Between a small motor and the shaft of a toy's light ring sits one intermediate gear. Axial positions run from the middle of the gearbox.
- Motor pinion, acetal: 8 teeth, profile shift +0.3, 10 mm away, from -4.8 to -2.1. It turns at 9,600 rpm.
- Output gear, acetal: 48 teeth, shift -0.3, 14.5 mm away, from 2.6 to 4.7. It must turn at 500 rpm.
- Both are module 0.5 with a 20 degree pressure angle.
- A fixed steel pin of 1.5 mm carries the piece, between two plastic cheeks whose drafted faces are at about ±5.25 beside it.
- The output gear's 6 mm hub passes 14.5 mm away over the full length.
- Torque at the output gear is 5 mN m running and 18 stalled. Drag matters, as the motor has little to spare.
- It should run quietly with one greasing. Yearly need: 100,000.

From 9,600 to 500 rpm is 19.2 to 1. With the given distances, that leaves 32 teeth toward the motor and 10 toward the output. Shifts of -0.3 and +0.3 mirror the neighbours, so the centre distances stay standard and the 10 small teeth get thicker roots.

Both neighbours are acetal, so I choose nylon: unlike plastics wear less on each other. It is moulded in one piece, which keeps the two sets of teeth in line.

The wheel is 2.2 mm wide, from -4.7 to -2.5, and hollowed to a 0.9 mm web so that it shrinks evenly. The small teeth run on from the wheel almost to the far cheek, so the pin supports the gear over its whole length. At 18 mN m they carry 18 / 12 = 1.5 N.

A 1.6 mm bore gives 0.1 mm of play on the pin. The ends, at ±5.05, leave about 0.4 mm between the cheeks, and on the wheel's side a 3.6 mm hub keeps the rubbing radius small.

CAD program (CadQuery, mm):

```python
"""Compound gear."""

import math
import cadquery as cq

MODULE, SHIFT, BACKLASH = 0.5, 0.3, 0.1
Z_SMALL = 10
Z_WHEEL = 32
GEAR_WEB = 0.9
WHEEL_FACE = (-4.7, -2.5)
THRUST_Y = 5.05
AXLE_BORE = 1.6
PAWL_HUB_D = 3.6


def teeth(count, shift, z):
    """A 20 degree involute gear, with a tooth on +x."""
    pitch_r, pressure = MODULE * count / 2, math.radians(20)
    base, tip, root = pitch_r * math.cos(pressure), pitch_r + MODULE * (1 + shift), pitch_r - MODULE * (1.25 - shift)
    tip -= 0.1 * MODULE * (shift > 0)
    involute = lambda a: math.tan(a) - a
    half = lambda r: ((MODULE * (math.pi / 2 + 2 * shift * math.tan(pressure)) - BACKLASH / 2) / (2 * pitch_r)
                      + involute(pressure) - involute(math.acos(min(base / r, 1))))
    at = lambda r, a: (r * math.cos(a), r * math.sin(a))
    radii = [base + (tip - base) * k / 4 for k in range(5)]
    step = 2 * math.pi / count
    outline = cq.Workplane("XY", origin=(0, 0, z)).moveTo(*at(root, -half(base)))
    for k in range(count):
        mid = k * step
        outline = (
            outline
            .lineTo(*at(base, mid - half(base)))
            .spline([at(r, mid - half(r)) for r in radii[1:]], includeCurrent=True)
            .lineTo(*at(tip, mid + half(tip)))
            .spline([at(r, mid + half(r)) for r in radii[-2::-1]], includeCurrent=True)
            .lineTo(*at(root, mid + half(base)))
            .threePointArc(at(root, mid + step / 2), at(root, mid + step - half(base)))
        )
    return outline.close()


def make_compound_gear():
    low, high = WHEEL_FACE
    recess = (
        cq.Workplane("XY", origin=(0, 0, low))
        .circle(MODULE * (Z_WHEEL - 8) / 2)
        .extrude(high - low - GEAR_WEB)
    )
    hub = cq.Workplane("XY", origin=(0, 0, -THRUST_Y)).circle(PAWL_HUB_D / 2).extrude(high + THRUST_Y)
    return (
        teeth(Z_WHEEL, -SHIFT, low).extrude(high - low)
        .cut(recess)
        .union(teeth(Z_SMALL, SHIFT, high).extrude(THRUST_Y - high))
        .union(hub)
        .faces(">Z").workplane()
        .cskHole(AXLE_BORE, AXLE_BORE + 0.5, 90)
    )


result = make_compound_gear()
```
